- This is the beam of a quadcopter's long arm, from the folding root to the motor housing.
- Datum: the pivot screw's axis, vertical; x runs outward to the motor at 402 mm.
- Root: steel bushes of 5.95 mm enter from above and below at x = 0 and 36.5. An insert, made to suit the beam's inside, stops against its end at x = −12 with a 3.9 mm half-round key above and below.
- Motor housing: grips a 30 mm round from x = 318 on. Pegs of 4 mm enter from above and below at x = 338. A wire guard begins at x = 364.5.
- Three motor leads with 3.5 mm plugs run inside.
- Load: 18 N upward at the motor. The motor must stay upright and move less than 1 mm.
- Outdoors. 6,000 a year.

Stiffness for little mass, with room for leads inside, points to a thin carbon-fibre laminate tube: 30 mm across with a 1 mm wall. Two of every three core plies run lengthwise, for 85 GPa.

The worst section is at the outer bush holes, x = 36.5. The moment is 18 x 365.5 = 6,580 N mm. The holes sit in the top and bottom, where they cost most, and leave a section modulus of 471 mm³: 14 MPa. The motor rises 0.4 mm.

It is sawn to 376 mm, which ends it 0.5 mm short of the wire guard. The bush holes are 6 mm, a light clearance, so that the insert and not the thin wall takes the press fit. The peg holes are 4.1 mm, and the root end has 4 mm half-round notches for the keys. All of these lie in one plane and are drilled in one jig, because any twist between them would tilt the motor.

The model, in build123d:

```python
"""Rear arm tube. z runs outward along it from the root end, which lies 12 mm inboard of the pivot's axis; x, the way of the cross holes, is vertical in use."""

from build123d import *

ARM_D, TUBE_WALL = 30, 1  # outside diameter and wall
REAR_REACH = 402
LOCK_PITCH, TUBE_TAIL = 36.5, 12
INSERT_KEY_D = 4  # a half-round key on the insert sits in a notch of the tube's end
ROOT_HOLE = 6
MOTOR_X = 84
TUBE_DEPTH = 46
PEG_D = 4
PEG_X = 20


def arm_holes(reach):
    """Along the tube from its root: the notch for the insert's key, the pivot, the lock and the pod's pegs."""
    return [(0, INSERT_KEY_D), (TUBE_TAIL, ROOT_HOLE), (TUBE_TAIL + LOCK_PITCH, ROOT_HOLE), (TUBE_TAIL + reach - MOTOR_X + PEG_X, PEG_D + 0.1)]


def arm_length(reach):
    return TUBE_TAIL + reach - MOTOR_X + TUBE_DEPTH


diameter = ARM_D
length = arm_length(REAR_REACH)
cross_holes = arm_holes(REAR_REACH)
wall = TUBE_WALL

with BuildPart() as piece:
    with BuildSketch():
        Circle(diameter / 2)
        Circle(diameter / 2 - wall, mode=Mode.SUBTRACT)
    extrude(amount=length)
    for z, d in cross_holes:
        with Locations((0, 0, z)):
            Cylinder(d / 2, diameter + 2, rotation=(0, 90, 0), mode=Mode.SUBTRACT)

result = piece.part
```
